Each track of a row-straddling paddy robot hangs from a bridge above the crop, and this part joins the two; the workshop builds 20 a year. Measured in mm from the motor's axis, on the inboard face of the track's chain case, it takes eight M4 screws at (±23.3, −23.3), (±33, 30), (±33, 97) and (±23.3, 150.3), x along travel and z up, and it meets the bridge's underside at z = 212 with four M6 bolts, at x ±12, 22 outboard, and x ±34, 61 outboard, and two 4 mm dowels at x ±36, 17 outboard, which set the track parallel. The whole 118 N of the machine may stand on this track, 70 outboard of the case's face; a 29 mm oil plug at (0, 48) must stay reachable, and only 10 mm inboard of the face are free for the leg and its screw heads.

One bend does it: a flat web on the case and a foot turned outboard under the bridge. I use 5 mm 5052-H32, which folds without cracking at an inner radius of 8 mm, and laser cut the blank.

The load acts 72.5 mm from the middle of the web, so the web carries 118 N × 72.5 mm = 8.6 N m. Above the case its full section of 88 × 5 mm sees 23 MPa, far below yield. The 5 mm sheet and 4 mm screw heads stay within the room inboard.

Lower down the case backs the sheet, so a window 36 mm wide and 148 mm long can open there. It bares the oil plug and saves weight. Below the window's middle the web narrows toward its end.

The dowel holes are reamed after folding, in a jig that rests on the web's face, so the bend's error does not turn the track out of parallel. A wrong bend angle still leans it: half a degree moves the motor's axis 1.9 mm sideways, so I limit the fold to 90 ± 0.5°. Tumbling breaks the edges.

CAD program (build123d, mm):

```python
"""Leg. Stands with its outboard face on y = 0 and the motor's axis on z = 0."""

import math
from build123d import *

FRONT = (1, 0, 0)
LEFT = (0, 1, 0)
UP = (0, 0, 1)
DOWN = (0, 0, -1)
INBOARD = LEFT
BASE = (Align.CENTER, Align.CENTER, Align.MIN)
CLEAR = {3: 3.4, 4: 4.5, 5: 5.5, 6: 6.6}
DOWEL = 4
DOWEL_GRIP = 0.02
MOTOR_Z = 130
CHAIN_PITCH = 6.35
CHAIN_LINKS = 56
CHAIN_TEETH = 16
CENTRES = (CHAIN_LINKS - CHAIN_TEETH) / 2 * CHAIN_PITCH
PLATE_Y = 45
PLATE_T = 5
PLATE_R = 38
CASE_T = 20
CASE_LUG = 5
CASE_SCREW_R = 33
CASE_CORNER = CASE_SCREW_R * math.cos(math.pi / 4)
CASE_SCREWS = [(s * x, y) for x, y in ((CASE_CORNER, -CASE_CORNER), (CASE_SCREW_R, 30), (CASE_SCREW_R, CENTRES - 30), (CASE_CORNER, CENTRES + CASE_CORNER)) for s in (-1, 1)]
LEG_Y, LEG_T, LEG_BEND, LEG_HALF, FOOT_END = PLATE_Y + PLATE_T + CASE_T, 5, 8, 44, 1
FOOT_NOTCH = (23, 39)
INNER_BOLT, OUTER_BOLT = (12, 48), (34, 9)  # x, and y inboard from the track's middle, which lies 70 outboard of the case's face
FOOT_BOLTS = [(s * x, y) for x, y in (INNER_BOLT, OUTER_BOLT) for s in (-1, 1)]
FOOT_DOWELS = [(-36, 53), (36, 53)]
LEG_WINDOW = 36
BRIDGE_Z = 345
BRIDGE_T = 3


def bent_section(corners, t, r):
    """The section of a sheet t thick, folded at inner radius r; its right-hand face runs through the corners."""
    points = [Vector(c) for c in corners]
    ways = [(b - a).normalized() for a, b in zip(points, points[1:])]
    lefts = [Vector(-w.Y, w.X) for w in ways]
    shifts = [lefts[0], *((a + b) / (1 + a.dot(b)) for a, b in zip(lefts, lefts[1:])), lefts[-1]]
    other = [p + s * t for p, s in zip(points, shifts)]
    turns_left = [a.cross(b).Z > 0 for a, b in zip(ways, ways[1:])]
    with BuildSketch() as section:
        Polygon(*points, *other[::-1], align=None)
        for right_face, left_face, left in zip(points[1:], other[1:], turns_left):
            fillet(section.vertices().sort_by_distance(right_face)[0], r + t * left)
            fillet(section.vertices().sort_by_distance(left_face)[0], r + t * (not left))
    return section.sketch


def at(x, y, z, way=UP, side=None):
    """A place whose z points that way. Its x points to the side given; without one, its y points up."""
    return Location(Plane((x, y, z), x_dir=side or (FRONT if way in (UP, DOWN) else Vector(UP).cross(Vector(way))), z_dir=way))


top = BRIDGE_Z - BRIDGE_T - MOTOR_Z
with BuildPart() as leg:
    extrude(Plane.YZ * bent_section([(LEG_T, -PLATE_R), (LEG_T, top), (FOOT_END - LEG_Y, top)], LEG_T, LEG_BEND), LEG_HALF, both=True)
    with BuildSketch(Plane.XZ) as face:
        Polygon((-PLATE_R + 8, -PLATE_R + 6), (PLATE_R - 8, -PLATE_R + 6), (LEG_HALF, CENTRES / 2), (LEG_HALF, top), (-LEG_HALF, top), (-LEG_HALF, CENTRES / 2), align=None)
        fillet(face.vertices().group_by(Axis.Y)[0], 2 * CASE_LUG)
        with Locations((0, CENTRES / 2 - 5)):
            SlotCenterToCenter(CENTRES - 15, LEG_WINDOW, rotation=90, mode=Mode.SUBTRACT)
    extrude(amount=LEG_Y, both=True, mode=Mode.INTERSECT)
    with Locations(*[at(x, 0, z, INBOARD) for x, z in CASE_SCREWS]):
        Cylinder(CLEAR[4] / 2, LEG_T, align=BASE, mode=Mode.SUBTRACT)
    with BuildSketch(Plane.XY.offset(top)):
        with Locations((0, FOOT_NOTCH[1] - LEG_Y)):
            RectangleRounded(2 * FOOT_NOTCH[0], LEG_Y, LEG_T, align=(Align.CENTER, Align.MAX))
        with Locations(*[(x, y - LEG_Y) for x, y in FOOT_BOLTS]):
            Circle(CLEAR[6] / 2)
        with Locations(*[(x, y - LEG_Y) for x, y in FOOT_DOWELS]):
            Circle((DOWEL - DOWEL_GRIP) / 2)
    extrude(amount=-LEG_T, mode=Mode.SUBTRACT)

result = leg.part
```
